- The rod pulls a piston against two springs inside a robot's balancer.
- Front end: screws into an eye with an M42 × 3 thread, 62 deep.
- Rear end: takes a piston 60 thick with a 42.5 mm hole, then an M42 × 3 nut 34 high. The piston's front face lies 825 behind the eye's end face.
- Between them it slides through a dry bronze bush of 70.06 mm bore and a 70 mm wiper.
- Tension varies from 20 to 48 kN with each swing of the arm.
- Dust and damp reach the part outside the wiper.
- Yearly need: 60.

The load is a pulsating pull, so the threads decide, not the 70 mm body. I turn the rod from 42CrMo4 bar. Both ends step down to M42 × 3, and the shoulders fix the 825 mm length on which the springs' preload depends.

The front thread ends in a relief 37.6 across and 8 long, so that the eye seats squarely on the shoulder. This is the smallest section: 48 kN on 1,110 mm² gives 43 MPa. In fatigue the first loaded thread in the nut is weaker: the pull swings by ±14 kN, which is ±12 MPa on the thread's 1,210 mm², against some ±40 MPa that a thread of this size endures. The rear end is 100 long, which covers piston and nut with 6 mm to spare. It is threaded only over its last 50 mm, so most of the piston's bore sits on a plain shank.

The body is hard chromed 20 µm thick against wear in the dry bush and rust outside the wiper.

A rod that is round all along would give a spanner nothing to hold while eye and nut are tightened, and a pipe wrench would break the chrome. So I mill two flats right behind the front shoulder, 65 across like the nut and 40 long. They run out 50 mm from the eye. In service the wiper stays at least 75 mm from the eye, so it never runs on them. At assembly, though, bush and wiper slide on over this end. The flats therefore run out in a radius of 20, and their edges are rounded by hand before chroming.

The part in FreeCAD (millimetres):

```python
"""Balancer rod."""

import math
import FreeCAD as App
import Part
from FreeCAD import Vector

ROD_D = 70
ROD_THREAD = 42
PISTON_T = 60
ROD_BODY = 825  # from the eye's shank to the piston
ROD_BOTTOM = -ROD_BODY - PISTON_T - 40
ROD_TOP = 56
ROD_EDGE = 2  # chamfer
ROD_RELIEF = (37.6, 0, 8)
ROD_FLATS = (65, 40, 20)  # for a spanner: across, length, and the radius in which they run out; their edges are rounded by hand before chroming

# The turned rod, as (radius, z)
r, thread, relief = ROD_D / 2, ROD_THREAD / 2, ROD_RELIEF[0] / 2
profile = [
    (0, ROD_BOTTOM),
    (thread - ROD_EDGE, ROD_BOTTOM),
    (thread, ROD_BOTTOM + ROD_EDGE),
    (thread, -ROD_BODY),
    (r - ROD_EDGE, -ROD_BODY),
    (r, -ROD_BODY + ROD_EDGE),
    (r, -ROD_EDGE),
    (r - ROD_EDGE, 0),
    (relief, ROD_RELIEF[1]),
    (relief, ROD_RELIEF[2]),
    (thread, ROD_RELIEF[2]),
    (thread, ROD_TOP - ROD_EDGE),
    (thread - ROD_EDGE, ROD_TOP),
    (0, ROD_TOP),
]
points = [Vector(x, 0, z) for x, z in profile]
rod = Part.Face(Part.makePolygon(points + points[:1])).revolve(Vector(0, 0, 0), Vector(0, 0, 1), 360)

# The spanner flats
across, length, run_out = ROD_FLATS
flats = []
for side in (1, -1):
    def at(x, z):
        return Vector(side * x, -ROD_D / 2, z)

    flat = across / 2
    bend = run_out * (1 - math.sqrt(0.5))
    start = at(flat, -length)
    middle = at(flat + bend, -length - run_out + bend)
    end = at(flat + run_out, -length - run_out)
    outline = Part.Wire([
        Part.Arc(start, middle, end).toShape(),
        Part.makePolygon([end, at(ROD_D, -length - run_out), at(ROD_D, 1), at(flat, 1), start]),
    ])
    flats.append(Part.Face(outline).extrude(Vector(0, ROD_D, 0)))

result = rod.cut(flats)
Part.show(result)
```
